- Tube through the hollow last axis of a welding robot; parts the torch cable from the grease. It turns with the tool flange, at up to 600°/s.
- Datum: the tool flange's rear face. Forward is towards the tool.
- Flange: bore Ø28 with an O-ring in it, opening to Ø34 at 5 mm forward. From 7 mm forward an insulator's spigot fills that recess, bore Ø26.
- Behind the flange: reducer and gear, bore Ø29, spinning at up to 3,000 rpm.
- Lip seal for a Ø28 shaft, 67 to 71 mm behind the datum, standing still.
- Rear support: fixed hole Ø28.2 in aluminium, 71 to 74.5 mm behind.
- Cable Ø20 inside, rolling and sliding a little.
- Goes in from the front, greased.
- 400 a year.

The spinning bore of 29 mm and the 20 mm cable leave little room, so the wall is thin: 27.9 mm outside, 25 inside. That clears the reducer by 0.55 mm a side and gives the cable 2.5 mm.

One plain outside diameter does three jobs. It slides into the flange through the O-ring, runs under the lip seal, and turns in the rear hole with 0.15 mm a side. The tube reaches 74 mm behind the datum, through the seal and into the support.

In front, a Ø32 head, 1.7 mm thick, lies in the 2 mm gap between the flange's step and the insulator, so the liner needs no screws. A 2 mm head would have no play there: slightly too thick, it would hold the insulator off the flange, and the torch would then be clamped through soft acetal. With ±0.1 mm on head, recess and spigot, the thickest head is 1.8 mm and the smallest gap 2 - 0.2 = 1.8 mm. The most play is 2.2 - 1.6 = 0.6 mm. As the head is loose, it is the O-ring's grip that turns the liner with the flange.

Acetal slides on the aluminium at the back and is kind to the cable's jacket. The seal's speed is low: 600/360 × π × 27.9 = 146 mm/s. It is turned and parted from rod in one piece, with 0.3 mm chamfers. At the rear these are too small to spare the O-ring and the lip on the way in: they would bring the end down only to Ø27.3, while the O-ring's bore is 27 mm, and the lip faces the grease in front, so the tube could fold it over. So the last 1.5 mm taper to Ø26.2, about 30° a side, with both edges of the taper rounded to 0.3 mm. The wall is 0.6 mm at the tip, so the bore's chamfer there is only 0.24 mm. That leaves 1.4 mm of full diameter in the rear support, or 0.8 mm if the liner slides forward by its most play.

The model, in CadQuery:

```python
"""J6 liner."""

import cadquery as cq

J6_GEARBOX_OUT_Z = 21  # hollow size 25, the largest that the wrist holds
WRIST_SEAL_BORE = 28
WRIST_REAR = -48
J6_SEAT = -101
J6_OUTPUT = J6_SEAT - J6_GEARBOX_OUT_Z
J6_LINER_D, J6_LINER_BORE, J6_LINER_HEAD = WRIST_SEAL_BORE, 25, (32, 2)  # the head's diameter, and the gap that it lies in
FLANGE_THICK = 10
TOOL_PILOT_DEPTH = 3
FINE_EDGE = 0.3  # the liner's chamfers, and the rounds of its taper
HEAD_PLAY = 0.3  # taken off the head's front, so that it doesn't hold the insulator off the flange
TAPER_D, TAPER_LENGTH = 26.2, 1.5  # the rear end, which spares the O-ring and the seal's lip on the way in
LINER_SEAT = FLANGE_THICK - TOOL_PILOT_DEPTH - J6_LINER_HEAD[1]
J6_LINER_SECTION = [(J6_LINER_BORE / 2, J6_OUTPUT - WRIST_REAR), (TAPER_D / 2, J6_OUTPUT - WRIST_REAR), ((J6_LINER_D - 0.1) / 2, J6_OUTPUT - WRIST_REAR + TAPER_LENGTH),
                    ((J6_LINER_D - 0.1) / 2, LINER_SEAT), (J6_LINER_HEAD[0] / 2, LINER_SEAT),
                    (J6_LINER_HEAD[0] / 2, LINER_SEAT + J6_LINER_HEAD[1] - HEAD_PLAY), (J6_LINER_BORE / 2, LINER_SEAT + J6_LINER_HEAD[1] - HEAD_PLAY)]

liner = cq.Workplane("XZ").polyline(J6_LINER_SECTION).close().revolve(360, (0, 0), (0, 1))

# both ends of the taper
liner = (
    liner.edges("%CIRCLE")
    .filter(lambda e: e.Center().z < LINER_SEAT - 1 and e.radius() > J6_LINER_BORE / 2 + 0.1)
    .fillet(FINE_EDGE)
)

# the head's rims and the front of the bore
liner = (
    liner.edges("%CIRCLE")
    .filter(lambda e: e.Center().z > LINER_SEAT + 0.1 or e.radius() > J6_LINER_D / 2 + 0.1)
    .chamfer(FINE_EDGE)
)

# the rear of the bore, where the wall is thin
liner = (
    liner.faces("<Z")
    .edges(cq.selectors.RadiusNthSelector(0))
    .chamfer(min(FINE_EDGE, 0.4 * (TAPER_D - J6_LINER_BORE) / 2))
)

result = liner
```
